In a walking robot's shin, the knee servo's bracket stands upright and the ankle's yoke lies level below it. This piece joins them at a right angle. Datum: the corner where their two mounting planes meet.

- Knee bracket: in front of the upright plane. Its hub centre is 24.5 mm up and its lower edge 3.8 mm up.
- Ankle yoke: under the level plane, its hub centre 13.8 mm forward.
- Each hub: an 8 mm hole and four 2.2 mm holes on a 16.66 mm circle, one hole pointing at the corner. Both mates are 25 mm wide or more.
- The knee can stall at 1 N m, which tries to open or close the corner.
- Indoor use, 200 pieces a year.

One fold in a strip does this job, so the thickness is the real choice. The knee's torque bends the sheet the weak way. At the screw hole beside the fold 22.8 mm of width is left, and 1.9 mm sheet sees 1000 / (22.8 x 1.9² / 6) = 73 MPa. Sheet of 1.5 mm would see over 110 MPa, too near the 160 MPa at which 5052-H32 may yield.

Thicker sheet has its own limit. With an inside radius of one thickness, the bend ends two thicknesses up: 3.8 mm, just where the knee bracket's edge begins.

The strip is 25 mm wide, with a round end about each hub. It is laser-cut, folded once and anodised clear. The lower hub's hole nearest the corner lies only 2.5 mm from the bend, so it is drilled after folding, which would otherwise pull it out of round.

The model, in FreeCAD:

```python
"""Shin angle. y is forward and z up; the origin is the fold's outer corner, 1.9 behind the brief's datum."""

import math

import FreeCAD as App
import Part
from FreeCAD import Vector

ANGLE_SHEET = 1.9
HUB_D = 8
HUB_SCREW_D = 2.2  # close clearance for M2, so that the screws clock a joint
HUB_R = 8.33
HUB_HOLES = [(HUB_R, 0), (0, HUB_R), (-HUB_R, 0), (0, -HUB_R)]
CRADLE_L = 58
YOKE_W = 25
ANGLE_OUT = 15.7
ANGLE_UP = CRADLE_L / 2 - HUB_R + 2 * ANGLE_SHEET  # the knee bracket, CRADLE_L long, begins where the bend ends


def hub_holes(reach, sheet):
    holes = [Part.makeCylinder(HUB_D / 2, sheet, Vector(0, reach, 0))]
    for x, y in HUB_HOLES:
        holes.append(Part.makeCylinder(HUB_SCREW_D / 2, sheet, Vector(x, reach + y, 0)))
    return holes


def bend_section(sheet):
    """Section of a right-angle bend whose outer faces meet at the origin; the base lies toward +y, the flange toward +z."""
    setback = 2 * sheet
    outer_mid = setback - setback * math.sqrt(0.5)
    inner_mid = setback - sheet * math.sqrt(0.5)
    flange_outer = Vector(0, 0, setback)
    flange_inner = Vector(0, sheet, setback)
    base_outer = Vector(0, setback, 0)
    base_inner = Vector(0, setback, sheet)
    edges = [
        Part.Arc(flange_outer, Vector(0, outer_mid, outer_mid), base_outer).toShape(),
        Part.LineSegment(base_outer, base_inner).toShape(),
        Part.Arc(base_inner, Vector(0, inner_mid, inner_mid), flange_inner).toShape(),
        Part.LineSegment(flange_inner, flange_outer).toShape(),
    ]
    return Part.Face(Part.Wire(edges))


def arm(reach, setback, sheet):
    """A round-ended arm along y with a hub pattern, from the end of its bend."""
    half = YOKE_W / 2
    near_left = Vector(-half, setback, 0)
    near_right = Vector(half, setback, 0)
    far_right = Vector(half, reach, 0)
    far_left = Vector(-half, reach, 0)
    edges = [
        Part.LineSegment(near_left, near_right).toShape(),
        Part.LineSegment(near_right, far_right).toShape(),
        Part.Arc(far_right, Vector(0, reach + half, 0), far_left).toShape(),
        Part.LineSegment(far_left, near_left).toShape(),
    ]
    plate = Part.Face(Part.Wire(edges)).extrude(Vector(0, 0, sheet))
    return plate.cut(hub_holes(reach, sheet))


setback = 2 * ANGLE_SHEET
base = arm(ANGLE_OUT, setback, ANGLE_SHEET)

bend = bend_section(ANGLE_SHEET).extrude(Vector(YOKE_W, 0, 0))
bend.translate(Vector(-YOKE_W / 2, 0, 0))

flange = arm(ANGLE_UP, setback, ANGLE_SHEET)
flange.rotate(Vector(0, 0, 0), Vector(1, 0, 0), 90)
flange.translate(Vector(0, ANGLE_SHEET, 0))

result = base.multiFuse([bend, flange]).removeSplitter()
Part.show(result)
```
